- Leads air from the exhaust fan to the underside of a HEPA filter in a safety cabinet's roof.
- Datum: the centre of the pan's open top.
- Above: a steel frame for a filter 305 mm front to back and 610 mm across.
- Below: the fan hangs from the pan and weighs about 2 kg. Its flange bears 45 mm below the datum, with the outlet centred 82 mm to the rear. The outlet is 68 mm front to back and 180 mm across; its four M4 holes are 60 x 200 mm apart.
- An air-speed probe with an M12 thread enters level through the right-hand side, 60 mm to the rear of centre and 22 mm below the datum.
- Carries 390 m³/h at up to 600 Pa. Leaks would cost exhaust flow.
- After assembly it can be reached only from below.
- 300 a year.

A tray of 1.5 mm DC01 sheet is enough: 600 Pa on 305 x 610 mm is 112 N, which bows a plain floor of this size by about 0.8 mm. It is laser-cut, its four walls are folded up, and the corners are welded tight before powder coating. Its outline matches the filter's, and its rim is welded to the frame.

The floor's window is 68 x 180 mm, the same as the fan outlet, so it does not narrow the stream. Around it the air turns sideways through 496 x 43.5 mm, or 21,600 mm². That is 1.8 times the outlet's area, so the air slows before it meets the filter.

Four 5.4 mm holes take press-in M4 nuts, because nobody can hold a nut inside the closed box. A 12.5 mm hole in the right wall takes the probe.

The part in OpenSCAD (millimetres):

```openscad
// Exhaust pan.

$fn = 96;

SHEET = 1.5;
SEAM = 0.25;
EXHAUST = [305, 610];
PAN = 45;
OUTLET = [68, 180];
FAN_HOLES = [for (a = [-1, 1], b = [-1, 1]) [a * 30, b * 100]];
BOTH = [-1, 1];
CLINCH = 5.4;
FAN = [-82, 0, -PAN];
PROBE = [-60, EXHAUST[1] / 2, -22];
PROBE_D = 12.5;
eps = 1;

x = EXHAUST[0] / 2;
y = EXHAUST[1] / 2;

// Section of a trough with rounded bottom corners, from z = bottom up to z = top.
module trough(half, bottom, top, r) {
    hull() {
        for (k = BOTH)
            translate([k * (half - r), bottom + r]) circle(r);
        translate([-half, top - 1]) square([2 * half, 1]);
    }
}

// Sheet that is bent up at both ends, to an inside radius of one thickness.
module strip(half, width) {
    rotate([90, 0, 0])
        linear_extrude(width, center = true)
            difference() {
                trough(half, -PAN, 0, 2 * SHEET);
                trough(half - SHEET, SHEET - PAN, eps, SHEET);
            }
}

// Cuts the bottom and its bends out of both side edges of a strip, from y outward.
module notch(y) {
    for (k = BOTH)
        translate([0, k * (y + 100), 3 * SHEET - PAN - 10])
            cube([2 * x + 2, 200, 20], center = true);
}

module pierce(d, depth = 8) {
    cylinder(d = d, h = 2 * depth, center = true);
}

difference() {
    union() {
        // bottom and long sides
        difference() {
            strip(x, 2 * (y - SHEET - SEAM));
            translate([0, 0, -10]) notch(y - 2 * SHEET);
            // the whole notch, up to the end of the bends; the call above passes below the sheet and cuts nothing
            for (k = BOTH)
                translate([-x - 1, k > 0 ? y - 2 * SHEET : -y - 200, -PAN - 1])
                    cube([2 * x + 2, 200 + 2 * SHEET, 3 * SHEET + 1]);
        }

        // bottom and ends
        rotate([0, 0, 90]) strip(y, 2 * x - 4 * SHEET);

        // ends at full width, above the bends
        for (k = BOTH)
            translate([-x, k * (y - SHEET / 2) - SHEET / 2, 3 * SHEET - PAN])
                cube([2 * x, SHEET, PAN - 3 * SHEET]);
    }

    // fan outlet and its screws
    translate(FAN) {
        cube([OUTLET[0], OUTLET[1], 8], center = true);
        for (p = FAN_HOLES)
            translate(p) pierce(CLINCH);
    }

    // probe
    translate(PROBE) rotate([-90, 0, 0]) pierce(PROBE_D);
}
```
